In a robot's hydraulic counterbalance a 60 mm piston, 28 mm long with its seal 12 to 16 mm from its rear face, needs 302 mm of stroke in this part. Oil stands only ahead of the piston, at up to 330 bar. In front, the cylinder head has an internal M75 x 2 thread 18 mm long, then a 71 mm bore down to a floor 104 mm from its rear face; its oil ports open into that bore 42 mm from the same face. Behind, the cylinder base has an M75 x 2 thread 16 mm long, which must be set to any angle and then locked by a 13 mm nut. One per robot, 1,500 a year.

The front end seats on the head's floor, so the oil needs a way back to the ports. Four 6 mm holes near the end lead it out, and the last 69 mm are turned down to 68 mm, which leaves a gap of 1.5 mm inside the 71 mm bore.

The length is 339 mm, enough for piston and stroke. Even with the piston against the head, its seal stops about 2 mm short of the holes.

An O-ring groove with room for a back-up ring seals the spigot behind the ports. Behind the seal, the wall from 60 to 71 mm bears 330 bar with about 200 MPa of hoop stress, which C45 stands.

The front thread is 18 mm long. The rear one is 36 mm, for base, lock nut and adjustment. Two flats 70 mm apart take a spanner. The piston enters from the rear, where a shallow cone eases its seal in. The barrel is turned from tube, and its bore is honed for that seal.

CAD program (build123d, mm):

```python
"""Barrel. z runs forward from its rear end; the cylinder head's rear face comes at z = 235."""

import math
from collections import namedtuple
from build123d import *

Holes = namedtuple("Holes", "plane points d depth pitch blind reamed head", defaults=(0, False, False, None))
Pad = namedtuple("Pad", "plane outline rough", defaults=(5,))
Round = namedtuple("Round", "outside inside threads leads", defaults=((), (), ()))


def spaced(count, first=0.0):
    return tuple(first + 360 * k / count for k in range(count))


def polar(radius, angle):
    return radius * math.cos(math.radians(angle)), radius * math.sin(math.radians(angle))


def rectangle(length, width, corner=0, u=0, v=0):
    return [(u + a * length / 2, v + b * width / 2, corner) for a, b in ((-1, -1), (1, -1), (1, 1), (-1, 1))]


def grooved(land, *grooves):
    """The steps of a land with these grooves (floor, start, width) in it."""
    return [step for floor, start, width in grooves for step in ((land, start), (floor, start + width))]


def facing(origin, normal, x_dir=None):
    """The plane at origin that looks along normal; its x is the piece's x, or its y on end faces."""
    return Plane(origin, x_dir or ((0, 1, 0) if abs(normal[0]) > 0.7 and not normal[1] else (1, 0, 0)), normal)


def radial(plane, radius, angle, z):
    """The plane that touches a cylinder about the given plane's z."""
    return Plane(plane.from_local_coords((*polar(radius, angle), z)), plane.z_dir, plane.from_local_coords((*polar(1, angle), 0)) - plane.origin)


FRONT = (1, 0, 0)
KEYS = {4: (4, 2.5, 1.8), 6: (6, 3.5, 2.8), 8: (7, 4, 3.3), 10: (8, 5, 3.3), 14: (9, 5.5, 3.8)}  # DIN 6885, by width: height, depth in the shaft, depth in the hub
DRILL_POINT = 140
EDGE = 0.5
SEAL_LEAD, WIDEST_GROOVE = 20, 6.3  # the angle of a cone for a seal; a wider recess has chamfered edges
PLAY = 0.04
ONE = [(0, 0)]
BARREL_SIZE = 75
BORE = 60
BARREL_LENGTH = 339
BARREL_SEAL = (67, 262, 266.8)
SPIGOT_SEAT = 71
BARREL = Round([*grooved(BARREL_SIZE, (72, 36, 4), (72, 231, 4)), (BARREL_SIZE, 253), (SPIGOT_SEAT - PLAY, BARREL_SEAL[1]), BARREL_SEAL[::2], (SPIGOT_SEAT - PLAY, 270), (68, BARREL_LENGTH)], [(BORE, BARREL_LENGTH)],
               [(True, BARREL_SIZE, 2, 0, 36), (True, BARREL_SIZE, 2, 235, 253)], [(BORE, 0, 1.2)])
BARREL_FLATS = [Pad(facing((side * 70 / 2, 0, 56), (side, 0, 0)), rectangle(54, 22, 10.5), 3) for side in (1, -1)]  # for a spanner
BARREL_PORTS = [Holes(radial(Plane.XY, BARREL.outside[-1][0] / 2, angle, BARREL_LENGTH - 7), ONE, 6, 5) for angle in spaced(4)]


def corners(points, closed=True):
    """For each corner (u, v) or (u, v, radius): the point, or the start, middle and end of its arc."""
    found = []
    for k, (u, v, *radius) in enumerate(points):
        here = Vector(u, v)
        if not radius or not radius[0] or not closed and k in (0, len(points) - 1):
            found.append((here,))
            continue
        back, on = ((Vector(*points[j % len(points)][:2]) - here).normalized() for j in (k - 1, k + 1))
        half = math.radians(back.get_angle(on)) / 2
        leg, rise = radius[0] / math.tan(half), radius[0] / math.sin(half) - radius[0]
        found.append((here + back * leg, here + (back + on).normalized() * rise, here + on * leg))
    return found


def outline(points, plane=Plane.XY):
    """The closed wire through these corners."""
    edges, found = [], corners(points)
    for corner, following in zip(found, found[1:] + found[:1]):
        if len(corner) == 3:
            edges.append(Edge.make_three_point_arc(*corner))
        if (following[0] - corner[-1]).length > 1e-6:
            edges.append(Edge.make_line(corner[-1], following[0]))
    return Wire(edges).transform_shape(plane.reverse_transform)


def sketch(points, plane=Plane.XY):
    return Face(outline(points, plane))


def prism(points, plane, height):
    return Solid.extrude(sketch(points, plane), plane.z_dir * height)


def spun(points, plane=Plane.XY):
    """A half section (radius, z), revolved about the plane's z."""
    return Solid.revolve(sketch(points, Plane.XZ), 360, Axis.Z).transform_shape(plane.reverse_transform)


def pilot_depth(holes):
    """How deep a blind hole is drilled at full size: three pitches past its thread, or 1.5 past its reamed length."""
    return holes.depth + 3 * holes.pitch + 1.5 * holes.reamed


def pilot_size(holes):
    return round(20 * (holes.d - holes.pitch)) / 20 if holes.pitch else holes.d - (0.25 if holes.d > 13 else 0.2) * holes.reamed


def drill(*groups, above=6):
    """Cuts groups of holes in the piece that is being built."""
    cutters = []
    for holes in groups:
        r, small = holes.d / 2, pilot_size(holes) / 2
        mouth = [(holes.head[0] / 2, above), (holes.head[0] / 2, -holes.head[1]), (r, -holes.head[1])] if holes.head else [(r, above)]
        end = [(r, -holes.depth - 0.5 - 3 * (holes.depth > 30)), (0, -holes.depth - 0.5 - 3 * (holes.depth > 30))]
        if holes.blind:
            deep = pilot_depth(holes)
            end = [(r, -holes.depth), *([(small, -holes.depth), (small, -deep)] if small < r else []), (0, -deep - small / math.tan(math.radians(DRILL_POINT / 2)))]
        cutter = spun([(0, above), *mouth, *end])
        cutters += [holes.plane.location * Pos(u, v) * cutter for u, v in holes.points]
    add(cutters, mode=Mode.SUBTRACT)


def mill(*pads):
    """Mills flats and pockets in the piece that is being built."""
    add([prism(pad.outline, pad.plane, pad.rough + 1) for pad in pads], mode=Mode.SUBTRACT)


def contour(piece, outward=1):
    """One side of a turned piece as (radius, z); its outside corners are chamfered, except those of grooves."""
    steps = piece.outside if outward > 0 else piece.inside or [(0, piece.outside[-1][1])]
    size = [-1e6] + [outward * d if d else 1e6 * -outward for d, _ in steps] + [-1e6]
    ends, points, leads = [0] + [z for _, z in steps], [], {(d, z): rise for d, z, rise in piece.leads}
    groove = lambda k: 0 < k <= len(steps) and size[k - 1] > size[k] < size[k + 1] and ends[k] - ends[k - 1] < WIDEST_GROOVE + 0.01
    for k, (d, end) in enumerate(steps, 1):
        edge = max([EDGE] + [0.6 * pitch for male, major, pitch, *_ in piece.threads if major == d and male == (outward > 0)])
        for z, way, other in ((ends[k - 1], 1, k - 1), (end, -1, k + 1)):
            rise, run = (leads[d, z], round(leads[d, z] / math.tan(math.radians(SEAL_LEAD)), 1)) if (d, z) in leads else (edge, edge)
            broken = (d, z) in leads or d and size[k] - size[other] >= 2 * edge + 0.4 and not groove(other)
            points += [(d / 2 - outward * rise, z), (d / 2, z + way * run)][::way] if broken else [(d / 2, z)]
    return points


def half_section(piece):
    return sketch(contour(piece) + contour(piece, -1)[::-1], Plane.XZ)


def key_solid(key, extra=0):
    """A parallel key in its place, or with extra the room for it; a short one has square ends."""
    (height, depth, _), length = KEYS[key.width], key.end - key.start
    return prism(rectangle(key.width, length, (key.width / 2 - 0.01) * (length > 2 * key.width)), facing((key.shaft / 2 - depth, 0, (key.start + key.end) / 2), FRONT), height + extra)


piece = BARREL
holes = BARREL_PORTS
keys = ()
flats = BARREL_FLATS

with BuildPart() as part:
    revolve(half_section(piece))
    if keys:
        add([key_solid(key, 2) for key in keys], mode=Mode.SUBTRACT)
    if flats:
        mill(*flats)
    if holes:
        drill(*holes)

result = part.part
```
